- Anchors the fixed end of a torsion spring that presses a probe arm down. Every arm must get the same wind.
- Datum: the face of the leg that carries the pin. Angles are seen from the arm's side.
- Pin: 5.98 mm, with flats 0.3 deep and 4 long, centred 2.5 from the leg; two of them stand at −45° and −135°.
- Spring: 2 mm wire, coil 10.2 inside and 14.2 outside, first turn 5.2 from the leg. Its end bends into a leg along the axis, at radius 6.3.
- That leg sits at 90° on a probe's arm and at 171° on the encoder's. One part should serve both.
- The arm's bush, with a 9 mm flange, runs against this part 9 mm from the leg. The arm's rim starts at 15.
- Spring torque: up to 0.8 N m.
- Mud and couplant water.
- 180 a year.

Equal wind means the collar can't be set by eye. Two M3 set screws, 90° apart, bear on the pin's flats and fix its angle.

It is turned from 303 stainless, 17 mm across and 12 long, then drilled and milled. The first 5 mm are solid, to hold the screws and the spring's leg. Beyond them a cup of 15.4 mm surrounds the coil with 0.6 mm to spare. Inside the coil stands an arbor of 9.4 mm, 0.4 clear of the wire all round, and its end at 9 mm is the face that the arm's flange runs on.

Two holes of 2.3 mm take the leg at 90° or 171°, so one part fits all three arms. At 0.8 N m the leg pushes with about 130 N. The wire can't bend square, so a step in the floor, 1.5 deep, makes room for its bend. The rim has two notches.

The model, in CadQuery:

```python
"""Spring collar. Holds the spring's fixed leg; its set screws bear on the pin's flats, so every arm gets the same wind."""

import math
import cadquery as cq


def polar(r, angle):
    return r * math.cos(math.radians(angle)), r * math.sin(math.radians(angle))


LEAD = 0.3  # lead-in chamfer of bores and shaft ends
PIN = 6
BUSH_T = 0.5
WHEEL_D = 44
COLLAR_D, COLLAR_L, COLLAR_BASE, COLLAR_CUP, COLLAR_SCREW, RIM_NOTCH = 17, 12, 5, 15.4, 45, 2  # the two set screws stand 45 degrees each side of -Y
COLLAR_STEP = (1.5, 2.5, 15)  # a step in the cup's floor takes the spring's bend: depth, width, degrees beyond the first hole
COIL_R = 6.1
COIL_PITCH = 2.05
COIL_BEND = 3
COIL_TUCK = 15  # degrees that the wire turns inward before each leg's bend, so that the legs stay inside the cups
COIL_HOLE = 2.3
ARM_L = 52
ARBOR_D = 9.4
ARBOR_END = 9.5
COLLAR_END = ARBOR_END - BUSH_T
COIL_REACH = COIL_BEND * (1 - COIL_PITCH / math.hypot(COIL_PITCH, 2 * math.pi * COIL_R))  # of a leg's bend, seen along the axis
COIL_LEG_AT = (
    cq.Vector(COIL_R - COIL_BEND, 0)
    + cq.Vector(*polar(COIL_BEND, COIL_TUCK))
    + cq.Vector(*polar(COIL_REACH, COIL_TUCK + 90))
)
COIL_LEG_R = COIL_LEG_AT.Length
SWIVEL_Z = 12
ARM_POSE = math.degrees(math.asin((WHEEL_D / 2 - SWIVEL_Z) / ARM_L))  # on flat steel; on a pipe the arms hang lower
ROLLER_D = 40
ENCODER_POSE = math.degrees(math.asin((WHEEL_D - ROLLER_D) / 2 / ARM_L))
COLLAR_HOLES = (90, 180 - ARM_POSE + ENCODER_POSE)  # for the spring of a probe's arm, and of the encoder's, whose collar stands a quarter turn further

COLLAR_SCREWS = (-90 + COLLAR_SCREW, -90 - COLLAR_SCREW)
COLLAR_STEP_ENDS = (COLLAR_HOLES[0] - COLLAR_STEP[2], COLLAR_HOLES[1])


def rim_notches(z):
    """Two notches in the rim of a spring's cup."""
    return (
        cq.Workplane(origin=(0, 0, z))
        .rarray(COLLAR_CUP, 1, 2, 1)
        .box(2 * RIM_NOTCH, RIM_NOTCH, 2 * RIM_NOTCH)
    )


def arc_slot(z, r, width, start, end, depth):
    """A round-ended slot along an arc about the axis, cut down from z."""
    inner, outer, middle = r - width / 2, r + width / 2, (start + end) / 2
    return (
        cq.Workplane(origin=(0, 0, z))
        .moveTo(*polar(outer, start))
        .threePointArc(polar(outer, middle), polar(outer, end))
        .tangentArcPoint(polar(inner, end), relative=False)
        .threePointArc(polar(inner, middle), polar(inner, start))
        .tangentArcPoint(polar(outer, start), relative=False)
        .close()
        .extrude(-depth)
    )


collar = (
    cq.Workplane()
    .circle(COLLAR_D / 2)
    .extrude(COLLAR_L)
    .faces(">Z")
    .workplane()
    .hole(COLLAR_CUP, COLLAR_L - COLLAR_BASE)
    .cut(rim_notches(COLLAR_L))
    .cut(arc_slot(COLLAR_BASE, COIL_LEG_R, COLLAR_STEP[1], *COLLAR_STEP_ENDS, COLLAR_STEP[0]))
    .union(cq.Workplane().circle(ARBOR_D / 2).extrude(COLLAR_END))
    .faces("<Z")
    .workplane()
    .hole(PIN)
    .faces("<Z")
    .edges(cq.selectors.RadiusNthSelector(0))
    .chamfer(LEAD)
)
collar = collar.cut(
    cq.Workplane()
    .pushPoints([polar(COIL_LEG_R, angle) for angle in COLLAR_HOLES])
    .circle(COIL_HOLE / 2)
    .extrude(COLLAR_BASE)
)
for angle in COLLAR_SCREWS:
    out = cq.Plane(origin=(0, 0, COLLAR_BASE / 2), xDir=(0, 0, 1), normal=(*polar(1, angle), 0))
    collar = collar.cut(cq.Workplane(out).circle(3 / 2).extrude(COLLAR_D))

result = collar
```
